Behind the lens of a toy drone's hand-tilted camera sits the half of the housing that carries its pivot; 100,000 are needed a year. The pivot axis is the datum. Cheeks 14.7 mm apart and 1.05 mm thick have 2.15 mm eyes on it, and the housing swings from 3 to 18 degrees nose-down.

The front half, of ABS, joins 1.1 mm ahead of the axis. Its outline is a 16.4 mm circle centred 0.8 mm above the axis, with side flats 14.4 mm apart, and its walls are 1.05 mm thick. Four friction pads, 3 mm long, 2.5 mm high and 1 mm thick, sit 2.9 mm above and below the axis, 0.5 mm behind it, and should be squeezed by a third against the cheeks. A ribbon cable 9.5 mm wide leaves rearwards 3.2 mm above the axis. A wall stands 3.7 mm behind the axis, its top 6 mm below it, and a board edge 4.9 mm behind. A finger may push with 10 N.

The front half is ABS and the two must be cemented, so this one is moulded in ABS too. Its pivot pins are part of it, 2 mm thick and 17.2 mm over their ends. If one pin takes all 10 N at the outer face of its cheek, 1.2 mm out, it bends at 12 N mm / 0.785 mm³ = 15 MPa, which ABS bears. The flats behind the pins are about 2.1 mm thick to back them, and run on as two lips that locate the front half.

The mould parts through the pins and opens fore and aft. The pad recesses therefore run the whole length of the flats. They are 0.54 mm deep, so a 1 mm pad has 0.69 mm left to the cheek and is squeezed by a third.

The lower rear corner is cut off at a slant, because a square corner would already be in the wall at 3 degrees. A 10.2 x 1.6 mm slot passes the cable.

CAD program (CadQuery, mm):

```python
"""Barrel rear."""

import math
import cadquery as cq

DRAFT = 1
FIT = 0.06  # play at a side of the lips in the front half
PIVOT_D = 2
PIVOT_END = 8.6
TILT_PAD, TILT_PAD_AT, TILT_PAD_SUNK = (3, 2.5, 1), (-0.5, 2.9), 0.54  # foam above and below each pin, squeezed a third by the cheeks: 3 mN m of friction
BARREL_D, BARREL_FLATS, BARREL_AXIS = 16.4, 14.4, 0.8
BARREL_BACK = -3.8
BARREL_SEAM = 1.1
BARREL_WALL, BARREL_LIP, BARREL_HEEL = 1.05, 1.3, 2.8
FLEX_WAYS, FLEX_PITCH, FLEX_Z, FLEX_SLOT = 18, 0.5, 3.2, 1.6
FLEX_WIDTH = (FLEX_WAYS + 1) * FLEX_PITCH


def lean(height, angle=DRAFT):
    return height * math.tan(math.radians(angle))


def block(half, start, end, taper=0):
    """A block across the middle plane, narrowing from its start to its end."""
    end_half = half - lean(abs(end - start), taper)
    return (
        cq.Workplane("XY")
        .polyline([(start, -half), (start, half), (end, end_half), (end, -end_half)])
        .close()
        .extrude(BARREL_D, both=True)
    )


def barrel_bar(wall, start, end, taper=0):
    """A length of the barrel's section along x, less a wall."""
    radius = BARREL_D / 2 - wall
    end_radius = radius - lean(abs(end - start), taper)
    return (
        cq.Workplane("XY")
        .polyline([(start, 0), (start, radius), (end, end_radius), (end, 0)])
        .close()
        .revolve(360, (0, 0, 0), (1, 0, 0))
        .translate((0, 0, BARREL_AXIS))
        .intersect(block(BARREL_FLATS / 2 - wall, start, end, taper))
    )


def heel(inward=0):
    """The rear cup is cut back to this space, to swing clear of the wall behind it."""
    normal = (1.5 - BARREL_AXIS + BARREL_D / 2, 0, BARREL_HEEL)
    return (
        cq.Workplane(cq.Plane(origin=(BARREL_BACK, 0, 1.5), xDir=(0, 1, 0), normal=normal))
        .workplane(offset=inward)
        .rect(4 * BARREL_D, 4 * BARREL_D)
        .extrude(2 * BARREL_D)
    )


def barrel_rear_room():
    """It leaves the flats thicker: they back the pins, and run on as the two lips that enter the front cup."""
    mouth, back, half = BARREL_SEAM + BARREL_LIP, BARREL_BACK + BARREL_WALL, BARREL_FLATS / 2 - 2 * BARREL_WALL
    return (
        barrel_bar(BARREL_WALL, mouth, back, DRAFT / 2)
        .intersect(block(half, mouth, back, DRAFT))
        .intersect(heel(BARREL_WALL))
    )


pins = (
    cq.Workplane("XZ")
    .circle(PIVOT_D / 2)
    .extrude(PIVOT_END, both=True)
    .faces("<Y or >Y")
    .chamfer(0.3)
)

pads = (
    cq.Workplane("YZ", origin=(BARREL_SEAM, 0, 0))
    .rarray(BARREL_FLATS - 2 * TILT_PAD_SUNK + TILT_PAD[2], 2 * TILT_PAD_AT[1], 2, 2)
    .rect(TILT_PAD[2], TILT_PAD[1] + 0.3)
    .extrude(BARREL_BACK - BARREL_SEAM - 1)
)

flex_slot = (
    cq.Workplane("YZ", origin=(BARREL_BACK, 0, FLEX_Z))
    .rect(FLEX_WIDTH + 0.7, FLEX_SLOT)
    .extrude(BARREL_WALL + 0.5)
    .edges("|X")
    .fillet(0.4)
)

cup = (
    barrel_bar(0, BARREL_SEAM, 0)
    .union(barrel_bar(0, 0, BARREL_BACK, DRAFT / 2))
    .intersect(heel())
    .union(barrel_bar(BARREL_WALL + FIT, BARREL_SEAM, BARREL_SEAM + BARREL_LIP, DRAFT / 2))
    .faces(">X")
    .chamfer(0.2)
    .union(pins)
    .cut(barrel_rear_room())
    .cut(pads)
    .cut(flex_slot)
)

result = cup
```
